Under each motor pod of a spraying drone a small motor spins a disc that throws liquid into droplets, and this piece holds the motor, keeps it dry and brings the liquid to the disc. Heights are measured down from the pod floor, positions from the spin axis: four screws enter the floor at ±20 mm along the arm and ±18 mm across; the motor, 28 mm in diameter and 32 long, stands on a seat at 49 mm with a 9.8 mm boss below and two M3 screws at ±9.5 mm across; the disc's hub begins at 66 mm; an 8 mm hose comes down 25 mm inboard to an elbow whose M6 stem points at the axis at 58 mm and needs a nut. At 16,000 rpm, in chemical mist, loads are small; 16,000 pieces a year.

I make it a cup with a flange, injection moulded in 30% glass-filled nylon, which keeps the motor's seat stiff with walls of 2 to 2.5 mm. The flange is 60 × 48 mm and 3.5 mm thick, shifted 2.5 mm inboard so that it also takes in the hose; an 8.1 mm hole there steadies it.

The cup is 40 mm across at the top and about 36 mm below. Its floor at 49 mm carries the motor and has a 10 mm hole for the boss and a 2.5 mm drain. Below the floor the wall goes on as a skirt to 65 mm, 1 mm above the disc's hub, and shields the shaft's exit from drifting spray.

On the outboard side a rib braces the cup against the flange. It ends at 18 mm, because the cup narrows from 19 mm on: if the rib ran down to 24 mm, its last 4 mm would hang free, 1.1 mm off the wall, where residue would gather.

The elbow enters through this skirt. Inside, a flat pad gives its nut a square seat on the round wall. The feed hole lies across the mould's pull, so it is drilled afterwards, which saves a slide.

The model, in CadQuery:

```python
"""Atomiser housing, about the spin axis. z points up from the arm's axis, 52 above the pod floor; +x points outboard along the arm."""

from math import radians, tan
import cadquery as cq

POD_FLOOR = -52
ATOM_D, ATOM_FLANGE, ATOM_FLOOR, ATOM_RIM, FEED_Z, HOSE_X = 36, 3.5, -101, -117, -110, -25
ATOM_SCREWS = [(x, y) for x in (-20, 20) for y in (-18, 18)]
ATOM_MOTOR_SCREWS = [(0, -9.5), (0, 9.5)]
FEED_NUT_X = -14


def oblong(w, h, r=0):
    sketch = cq.Sketch().rect(w, h)
    return sketch.vertices().fillet(r) if r else sketch


def turned(profile):
    """Revolves a half section (radius, z) about the z axis."""
    return cq.Workplane("XZ").polyline(profile).close().revolve(360, (0, 0, 0), (0, 1, 0))


def block(w, h, z0, z1, r, at, draft):
    """A rounded rectangle from z0 to z1 that narrows by its draft."""
    less = abs(z1 - z0) * tan(radians(draft))
    end = oblong(w - 2 * less, h - 2 * less, r and max(r - less, 0.4))
    return (
        cq.Workplane("XY", origin=(at[0], at[1], z0))
        .placeSketch(oblong(w, h, r), end.moved(cq.Location(cq.Vector(0, 0, z1 - z0))))
        .loft(ruled=True)
    )


def posts(points, d, z0, z1, draft=0):
    plane = cq.Workplane("XY", origin=(0, 0, z0)).pushPoints(points)
    if not draft:
        return plane.circle(d / 2).extrude(z1 - z0)
    length = z0 - z1
    pin = cq.Solid.makeCone(d / 2, d / 2 - length * tan(radians(draft)), length, dir=cq.Vector(0, 0, -1))
    return plane.eachpoint(lambda loc: pin.moved(loc))


r, under = ATOM_D / 2, POD_FLOOR - ATOM_FLANGE

housing = (
    block(60, 48, POD_FLOOR, under, 8, (-2.5, 0), 2)
    .union(turned([(0, under), (r + 2, under), (r + 1.8, -71), (r + 0.2, -73), (r - 0.5, ATOM_RIM), (r - 2.5, ATOM_RIM), (r - 2.8, ATOM_FLOOR - 2.5), (0, ATOM_FLOOR - 2.5)]))
    .cut(turned([(0, POD_FLOOR), (r - 0.4, POD_FLOOR), (r - 0.7, -69), (r - 2.2, -71), (r - 2.7, ATOM_FLOOR), (0, ATOM_FLOOR)]))
    .union(block(7, 3.6, under, -70, 1, (r + 4.5, 0), 1))  # rib on the outboard side; ends above where the cup narrows
    .union(block(1.8, 14, ATOM_FLOOR - 2, ATOM_RIM, 0, (FEED_NUT_X - 0.9, 0), 0.6))  # flat for the elbow's nut
    .cut(posts([(0, 0)], 10, ATOM_FLOOR, ATOM_FLOOR - 2.5))
    .cut(posts([(13.7, 0)], 2.5, ATOM_FLOOR, ATOM_FLOOR - 2.5))  # drain
    .cut(posts(ATOM_MOTOR_SCREWS, 3.4, ATOM_FLOOR, ATOM_FLOOR - 2.5))
    .cut(posts(ATOM_SCREWS, 3.4, POD_FLOOR, under, 1))
    .cut(posts([(HOSE_X, 0)], 8.1, POD_FLOOR, under, 1))  # grips the hose
)

feed_hole = cq.Workplane("YZ", origin=(-r - 1, 0, FEED_Z)).circle(6.2 / 2).extrude(7 + 1)

result = housing.cut(feed_hole)
```
